A gear case on a robot's wrist is closed by a flat aluminium cover, and grease must stay inside while the wrist turns every way up. The joint is an oval: two half circles of 72 mm radius on centres 104 mm apart, joined by straight sides, round a cavity of the same form with 57 mm radius. Eight M6 screws stand 64 mm from the nearer centre, and two 6 mm dowels stand midway along the straight sides, 64 mm off the centreline. The cover also seats two bearings, so the joint must close to a known 0.4 mm. 3,000 robots a year need one seal each.

The first question is whether an O-ring would do. A 3 mm cord needs a groove about 4 mm wide, but only 4 mm of metal lies between the cavity and the screw threads, so the groove would have no walls. A flat gasket over the whole 15 mm land fits.

I take NBR for its resistance to grease, but only as a coat of 0.05 mm on each face of a 0.3 mm steel sheet, 0.4 mm in all. Plain NBR 0.5 mm thick, squeezed to 0.4 mm, would give up a fifth of its thickness, but nothing stops the cover there. Dry, a rubber land thirty times as wide as it is thick hardly yields, and the cover would stand almost 0.1 mm too high; greased, the rubber would creep out and the cover sink toward the bearings. The steel sets the height instead, and the coats are bonded to it. Even if they gave up a fifth of their 0.1 mm, the cover would sink by only 0.02 mm.

All ten holes are 6.6 mm. That suits the M6 screws and lets the 6 mm dowels pass without binding in the sheet, so the dowels locate the cover and not the gasket. The strip between hole and cavity is still 3.5 mm wide at its narrowest, by the four end screws, and outside the holes 4.7 mm.

The outline and its holes are blanked from coated strip in one stroke, with no moulding tool to pay for. The steel needs a hardened punch and die, kept sharp, as a burr would hold the cover up.

CAD program (CadQuery, mm):

```python
"""Side gasket."""

import math
import cadquery as cq

CLEARANCE = {4: 4.5, 5: 5.5, 6: 6.6, 8: 9, 10: 11, 12: 13.5, 16: 17.5, 20: 22}
SIDE_CASE_R = 72
SIDE_CENTRES = 104
GASKET_T = 0.4  # steel sheet of 0.3 with 0.05 of NBR on each face; it sets the cover's height


def polar(r, angle):
    return r * math.cos(math.radians(angle)), r * math.sin(math.radians(angle))


SIDE_COVER_SCREWS = [(SIDE_CENTRES / 2 + side * (SIDE_CENTRES / 2 + x), y) for side in (1, -1) for x, y in (polar(64, a) for a in (-90, -30, 30, 90))]
SIDE_COVER_DOWELS = [(SIDE_CENTRES / 2, y) for y in (-64, 64)]


def side_case_plate(r):
    """A sheet with the side case's rounded outline."""
    return (
        cq.Workplane("XY")
        .center(SIDE_CENTRES / 2, 0)
        .rect(SIDE_CENTRES + 2 * r, 2 * r)
        .extrude(GASKET_T)
        .edges("|Z")
        .fillet(r - 0.5)
    )


GASKET_HOLES = SIDE_COVER_SCREWS + SIDE_COVER_DOWELS

holes = cq.Workplane("XY").pushPoints(GASKET_HOLES).circle(CLEARANCE[6] / 2).extrude(GASKET_T)

result = side_case_plate(SIDE_CASE_R).cut(side_case_plate(SIDE_CASE_R - 15)).cut(holes)
```
